Design the cylinder of a small gripper. Datum: bore axis and lower face, z up.

From below it takes three inserts of 21.94 mm diameter: a 2 mm pilot, a 1.5 mm washer and a 10 mm rod cover. The 20 mm piston seals above them, and its buffer meets the bore's end at z = 32.15. The part below uses M3 screws at (±18.3, ±9.2) and a 2.5 mm dowel at (19, 5).

The plate on top has a 22.34 × 1.8 mm register, M5 screws at (17, -8) and (-17, 5), and a 3 mm dowel at (-17, -8). Opening air enters at (7, 0), closing air at (18, 0), up to 0.7 MPa.

Two 4 mm round switches, 22 mm long, must slide along the body at x = ±9. Brackets use two M5 screws 32 mm apart in a broad side. Cover screws are M3, at x = ±14.5, z = 4.2, on both broad sides. Room: 45 × 28 mm. 1,500 a year.

Long undercut switch grooves are slow to mill, and an extrusion die forms them free. So the section is extruded in 6063, 44 × 26 mm, with four 4.2 mm grooves, then sawn to 36.5 mm and machined.

The thinnest wall under pressure, between a groove and the insert seat, is 1.0 mm, and 0.7 × 11/1.0 gives only 7.7 MPa. I bore from below and leave the top closed, which saves an end cover and its seal. Under the register's recess 2.35 mm of metal remains, or 1.35 mm at the O-ring seat.

The bore is hard anodised against seal wear. It is cut to 20.03 mm because the coat closes it by 0.03 mm. The inserts have a 22 mm seat below. The upper dowel's hole, the threads and the 2.3 mm seat of the ball that shuts the cross drilling are drawn without that allowance. Coated, the hole would shrink from 2.98 to 2.95 mm and press the 3 mm dowel by 0.05 mm instead of 0.02 mm, and the seat would press its 2.38 mm ball by 0.11 mm instead of 0.08 mm, through a brittle coat. So hole, seat and all 14 threads are masked with silicone plugs while the body is anodised, and keep the sizes drawn. That costs 16 plugs a body, set and pulled by hand. The metal under them stays bare, which does no harm, as nothing slides there.

Closing air runs down beside the bore and enters at z = 15.8, above the rod cover, through a cross drilling plugged at the side. The bracket holes go right through, with M5 threads 10 mm deep from each side.

The part in build123d (millimetres):

```python
"""Cylinder body."""

from dataclasses import dataclass
from math import asin, degrees, radians, tan
from build123d import *

SIDES = (1, -1)
UP = (0, 0, 1)
DOWN = (0, 0, -1)
RIGHT = (1, 0, 0)
LEFT = (-1, 0, 0)
BACK = (0, 1, 0)
ON_PLANE = (Align.CENTER, Align.CENTER, Align.MIN)
PITCH = {1.6: 0.35, 2: 0.4, 2.5: 0.45, 3: 0.5, 4: 0.7, 5: 0.8, 6: 1}
DRILL_POINT = 140
EDGE = 0.3
END_PLAY = 0.2  # behind a pilot or an insert, so that the bolted faces meet first
RAIL_H = 9
LEVER_BODY_H = 13.5
CYLINDER_H = 36.5
RAIL_Z = 22
LEVER_BODY_Z = RAIL_Z + RAIL_H
CYLINDER_Z = LEVER_BODY_Z + LEVER_BODY_H
DOWEL_D, DOWEL_L, DOWEL_PROUD = 3, 8, 3
SMALL_DOWEL_D = 2.5
SMALL_DOWEL_PROUD = 2.5
CLOSE_PLAY = 0.03
LIGHT_PRESS = 0.02
AIRWAY_D = 2.2
PLUG_SEAT_D = 2.3
OPEN_X = 7
CLOSE_BODY_X = 18
BODY_SCREWS = [(17, -8), (-17, 5)]
BODY_DOWEL = (-17, -8)
REGISTER_D, REGISTER_DEPTH = 22.4, 2
RING_SEAT_D, RING_SEAT_DEPTH = 5, 0.78  # for O-rings 3 x 1
HEAD_RING_D, HEAD_RING_ROOM = 6.5, 1.2  # for the O-ring 3.5 x 1.5 under the register
BODY_W, BODY_T, BODY_CHAMFER = 44, 26, 1.5
PANEL_W, PANEL_DEPTH, PANEL_R = 15, 0.3, 2.2
GROOVE_X, GROOVE_Y, GROOVE_MOUTH = 9, BODY_T / 2 - 2.1, 3
GROOVE_D = 4.2  # C-slot for 4 mm cylinder switches, with the play that an extruded and anodised groove needs
MOUNT_X, MOUNT_Z = 16, 9.8
COVER_SCREW_X, COVER_SCREW_Z = 14.5, 4.2
CLOSE_PORT_Z = 15.8
BORE_D = 20
SEAT_D = 22
SUPPORT_H = 1.5
ROD_COVER_H = 10
HARD_COAT = 0.03  # by which hard anodising closes the cylinder body's bore and unmasked holes
BORED_D = BORE_D + HARD_COAT
JOINT_PILOT_H = 2
JOINT_DOWEL = (19, 5)
SUPPORT_Z = CYLINDER_Z + JOINT_PILOT_H
ROD_COVER_Z = SUPPORT_Z + SUPPORT_H
SEAT_DEPTH = JOINT_PILOT_H + SUPPORT_H + ROD_COVER_H + END_PLAY
JOINT_SCREWS = [(18.3 * i, 9.2 * j) for i in SIDES for j in SIDES]
STROKE = 7
ARM = 13.5
SHAFT_Z = 7
SWING = degrees(asin(STROKE / 2 / ARM))
PISTON_STROKE = 2 * ARM * tan(radians(SWING))
PIVOT_Z = LEVER_BODY_Z + SHAFT_Z
ROD_PIN_Z = 3
PISTON_Z = PIVOT_Z - PISTON_STROKE / 2 - ROD_PIN_Z
ROD_L = ROD_COVER_Z + ROD_COVER_H - PISTON_Z
PISTON_HUB_H = 2.8
PISTON_LAND = 1
PISTON_GROOVE_W = 2.5
SEAL_GROOVE_Z = ROD_L + PISTON_HUB_H + PISTON_LAND + PISTON_GROOVE_W / 2
WEAR_GROOVE_Z = SEAL_GROOVE_Z + PISTON_LAND + PISTON_GROOVE_W
PISTON_TOP = WEAR_GROOVE_Z + PISTON_GROOVE_W / 2 + PISTON_LAND
BUMPER_H = 2
BUMPER_SUNK = 1.4
BORE_DEPTH = PISTON_Z + PISTON_TOP + BUMPER_H - BUMPER_SUNK + PISTON_STROKE - CYLINDER_Z


@dataclass
class Drilling:
    """A hole from its mouth inward. cbore, ream and thread are (diameter, depth); mouth is the chamfer on the fit or thread; flat has no drill point."""
    at: tuple
    along: tuple
    d: float
    depth: float
    through: bool = False
    cbore: tuple = None
    ream: tuple = None
    thread: tuple = None
    mouth: float = 0
    flat: bool = False

    def outline(self):
        points, top = [(0, -1)], 0
        if self.cbore:
            top = self.cbore[1]
            points += [(self.cbore[0] / 2, -1), (self.cbore[0] / 2, top)]
        wide, length = self.ream or self.thread or (self.d, self.depth)
        if not self.cbore:
            points.append((wide / 2 + self.mouth, -1))
        points += [(wide / 2 + self.mouth, top), (wide / 2, top + self.mouth), (wide / 2, length)]
        if length < self.depth:
            points += [(self.d / 2, length), (self.d / 2, self.depth)]
        points.append((0, self.depth + (0 if self.through or self.flat else point_of(self.d))))
        return list(dict.fromkeys(points))


def point_of(d):
    return d / 2 / tan(radians(DRILL_POINT / 2))


def tapped(at, along, m, length, through=False, cbore=None):
    return Drilling(at, along, round(m - PITCH[m], 2), length + (0 if through else 2 * PITCH[m]), through, cbore, thread=(m, length), mouth=0.2 if m > 2 else 0)


def reamed(at, along, d, length, through=False):
    return Drilling(at, along, round(d - 0.21, 1), length + (0 if through else 0.8), through, ream=(round(d, 2), length), mouth=EDGE)


def airway(at, along, depth, plugged=False, sealed=False):
    return Drilling(at, along, AIRWAY_D, depth, ream=(PLUG_SEAT_D, 3) if plugged else None, cbore=(RING_SEAT_D, RING_SEAT_DEPTH) if sealed else None)


# Masked while the body is anodised, so cut to final size: all threads, the upper dowel's hole and the ball's seat
CYLINDER_HOLES = {
    "mounting holes": [Drilling((s * MOUNT_X, -BODY_T / 2, MOUNT_Z), BACK, 4.3, BODY_T, True) for s in SIDES],
    "mounting threads": [Drilling((s * MOUNT_X, t * BODY_T / 2, MOUNT_Z), (0, -t, 0), 4.3, 12, thread=(5, 10), mouth=EDGE) for s in SIDES for t in SIDES],
    "cover threads": [tapped((s * COVER_SCREW_X, t * BODY_T / 2, COVER_SCREW_Z), (0, -t, 0), 3, 5) for s in SIDES for t in SIDES],
    "joint threads": [tapped((x, y, 0), UP, 3, 5.3) for x, y in JOINT_SCREWS],
    "joint dowel": [reamed((*JOINT_DOWEL, 0), UP, SMALL_DOWEL_D + HARD_COAT + CLOSE_PLAY, SMALL_DOWEL_PROUD + 0.5)],
    "adapter threads": [tapped((x, y, CYLINDER_H), DOWN, 5, 10.2) for x, y in BODY_SCREWS],
    "dowel": [reamed((*BODY_DOWEL, CYLINDER_H), DOWN, DOWEL_D - LIGHT_PRESS, DOWEL_L - DOWEL_PROUD)],
    "opening port": [Drilling((OPEN_X, 0, CYLINDER_H - REGISTER_DEPTH), DOWN, AIRWAY_D, CYLINDER_H - REGISTER_DEPTH - BORE_DEPTH + 0.5, cbore=(HEAD_RING_D, HEAD_RING_ROOM - END_PLAY))],
    "closing airway": [airway((CLOSE_BODY_X, 0, CYLINDER_H), DOWN, CYLINDER_H - CLOSE_PORT_Z + 0.5, sealed=True)],
    "closing port": [airway((BODY_W / 2, 0, CLOSE_PORT_Z), LEFT, (BODY_W - BORE_D) / 2 + 0.5, plugged=True)],
}


def drill(holes):
    """Cuts a table of holes from the part that is being built."""
    for group in holes.values():
        for hole in group:
            along = Vector(hole.along)
            across = Vector(BACK if along.X else RIGHT)
            plane = Plane(hole.at, x_dir=across, z_dir=across.cross(along))
            revolve(profile(hole.outline(), plane), Axis(hole.at, along), mode=Mode.SUBTRACT)


def profile(corners, plane=Plane.XY):
    """A closed sketch through corners (x, y) or (x, y, radius)."""
    with BuildSketch(plane) as sketch:
        with BuildLine():
            Polyline([c[:2] for c in corners], close=True)
        make_face()
        for c in corners:
            if len(c) > 2:
                fillet(sketch.vertices().sort_by_distance((c[0], c[1], 0))[0], c[2])
    return sketch.sketch


def both_sides(corners):
    """The right half of an outline, followed by its mirror image."""
    return corners + [(-c[0], *c[1:]) for c in reversed(corners)]


def all_round(corners):
    """A quarter of an outline, from the x axis toward the y axis, mirrored twice."""
    return both_sides([(c[0], -c[1], *c[2:]) for c in reversed(corners)] + corners)


CYLINDER_BORE = [(0, 0), (SEAT_D / 2 + EDGE, 0), (SEAT_D / 2, EDGE / tan(radians(30))), (SEAT_D / 2, SEAT_DEPTH), (BORED_D / 2 + EDGE, SEAT_DEPTH),
                 (BORED_D / 2, SEAT_DEPTH + EDGE / tan(radians(30))), (BORED_D / 2, BORE_DEPTH), (0, BORE_DEPTH)]


def body_section(quarter):
    """An outline of the gripper's body, with the shallow panel on each broad face."""
    with BuildSketch() as sketch:
        add(profile(all_round([*quarter, (BODY_W / 2, BODY_T / 2 - BODY_CHAMFER), (BODY_W / 2 - BODY_CHAMFER, BODY_T / 2)])))
        with Locations([(0, s * (BODY_T / 2 - PANEL_DEPTH + PANEL_R)) for s in SIDES]):
            SlotOverall(PANEL_W, 2 * PANEL_R, mode=Mode.SUBTRACT)
    return sketch.sketch


def cylinder_section():
    with BuildSketch() as sketch:
        add(body_section([]))
        with GridLocations(2 * GROOVE_X, 2 * GROOVE_Y, 2, 2):
            Circle(GROOVE_D / 2, mode=Mode.SUBTRACT)
        with GridLocations(2 * GROOVE_X, BODY_T, 2, 2):
            Rectangle(GROOVE_MOUTH, GROOVE_D, mode=Mode.SUBTRACT)
    return sketch.sketch


with BuildPart() as body:
    extrude(cylinder_section(), CYLINDER_H, dir=UP)
    revolve(profile(CYLINDER_BORE, Plane.XZ), mode=Mode.SUBTRACT)
    with Locations((0, 0, CYLINDER_H - REGISTER_DEPTH)):
        Cylinder(REGISTER_D / 2, REGISTER_DEPTH, align=ON_PLANE, mode=Mode.SUBTRACT)
    chamfer(body.faces().sort_by(Axis.Z)[-1].inner_wires()[0].edges(), EDGE)
    drill(CYLINDER_HOLES)

result = body.part
```
